Finger and thumb turn this piece to lock a slender bore gage, and it must push a rod down the tubular handle without working loose. With the handle's end face as zero, the handle is 4.6 mm across and tapped M3.5 x 0.35 to 9 mm deep; the rod, which must turn with this piece, is 1.97 mm across over its last 6 mm and ends 1.8 mm inside the handle when locked. A torque of 50 N mm should give at least 100 N of thrust, 150 N mm may raise it to 460 N, and the piece must never seat on the handle; it may stand out 15 mm, is handled with oily, wet fingers, and 3,000 are made a year.

Grip and screw are one turned piece of free-cutting steel 11SMnPb30, satin chromed against wet hands.

At 6 mm across, the grip needs about 8 N from each finger for 50 N mm. It is 9.5 mm long, with a diamond knurl 0.15 mm deep and chamfered ends. It stands 1.2 mm clear of the handle when locked, so the rod always takes the thrust first.

The screw is 8 mm long, with 6.8 mm inside the handle. Its lead angle is 2 degrees, far below the friction angle, so it holds itself. With an effective friction of 0.2 at the thread, the rod's end included, 50 N mm gives 50 / (1.64 x 0.235) = 130 N.

A 2 mm hole, 5 mm deep, takes the rod's end; its floor carries the thrust, and retaining compound fills the 0.03 mm of play. The fine thread leaves about 0.5 mm of wall round this hole. Behind the thread, a relief 3 mm across and 1.1 mm wide gives the threading tool room to stop.

The part in CadQuery (millimetres):

```python
"""Knob.

z = 0 is the grip's face towards the handle, 1.2 mm outside the handle's end face when locked.
The screw points to -Z, into the handle.
"""

from math import atan, degrees, pi, radians, sin, tan
import cadquery as cq

KNOB_D, KNOB_L, KNOB_CHAMFER = 6, 9.5, 0.3
SCREW_D = 3.5
SCREW_L = 8
SCREW_ROOT_D, RELIEF_W = 3, 1.1  # relief behind the screw's M3.5 x 0.35 thread
KNOB_TEETH, KNOB_PITCH = 20, 1.5
KNURL_DEPTH, KNURL_FLAT, KNURL_FLANK = 0.15, 0.1, 35
SEAT_D = 2
SEAT_DEPTH = 5


def knurled(blank, d, start, length, teeth, pitch):
    """The blank with a band of diamonds, each standing where a right-hand and a left-hand ridge cross."""
    helix = atan(pi * (d - 2 * KNURL_DEPTH) / (teeth * pitch))
    width, height = (pitch - KNURL_FLAT) * sin(helix), KNURL_DEPTH + KNURL_FLAT / 2
    crest = width - 2 * height / tan(radians(KNURL_FLANK))
    profile = [
        (-width / 2, d / 2 - height),
        (width / 2, d / 2 - height),
        (crest / 2, d / 2),
        (-crest / 2, d / 2),
    ]
    right, left = (
        cq.Workplane("XY")
        .transformed(rotate=(0, hand * degrees(helix), 0))
        .polyline(profile)
        .close()
        .extrude(pitch, both=True)
        for hand in (1, -1)
    )
    diamond = right.intersect(left).val()

    margin = length % pitch / 2  # the half diamonds at the band's ends are left out
    diamonds = [
        diamond.moved(
            cq.Location((0, 0, start + margin + i * pitch / 2), (0, 0, 1), (i + 2 * k) * 180 / teeth)
        )
        for i in range(1, 2 * int(length / pitch))
        for k in range(teeth)
    ]
    grooves = (  # the grooves' floors are the flats of a prism, two for each tooth
        cq.Workplane("XY", origin=(0, 0, start))
        .circle(d)
        .polygon(2 * teeth, d - 2 * KNURL_DEPTH)
        .extrude(length)
    )
    return blank.cut(grooves).union(cq.Workplane("XY").newObject(diamonds))


grip = (
    cq.Workplane("XY")
    .circle(KNOB_D / 2)
    .extrude(KNOB_L)
    .edges("%CIRCLE")
    .chamfer(KNOB_CHAMFER)
)
relief = cq.Workplane("XY").circle(SCREW_ROOT_D / 2).extrude(-RELIEF_W)
screw = (
    cq.Workplane("XY", origin=(0, 0, -SCREW_L))
    .circle(SCREW_D / 2)
    .extrude(SCREW_L - RELIEF_W)
    .edges("<Z")
    .chamfer((SCREW_D - SCREW_ROOT_D) / 2)
)
seat = (  # the rod bears on its floor
    cq.Workplane("XY", origin=(0, 0, -SCREW_L))
    .circle(SEAT_D / 2)
    .extrude(SEAT_DEPTH)
)
knob = grip.union(relief).union(screw).cut(seat)

result = knurled(knob, KNOB_D, 0, KNOB_L, KNOB_TEETH, KNOB_PITCH)
```
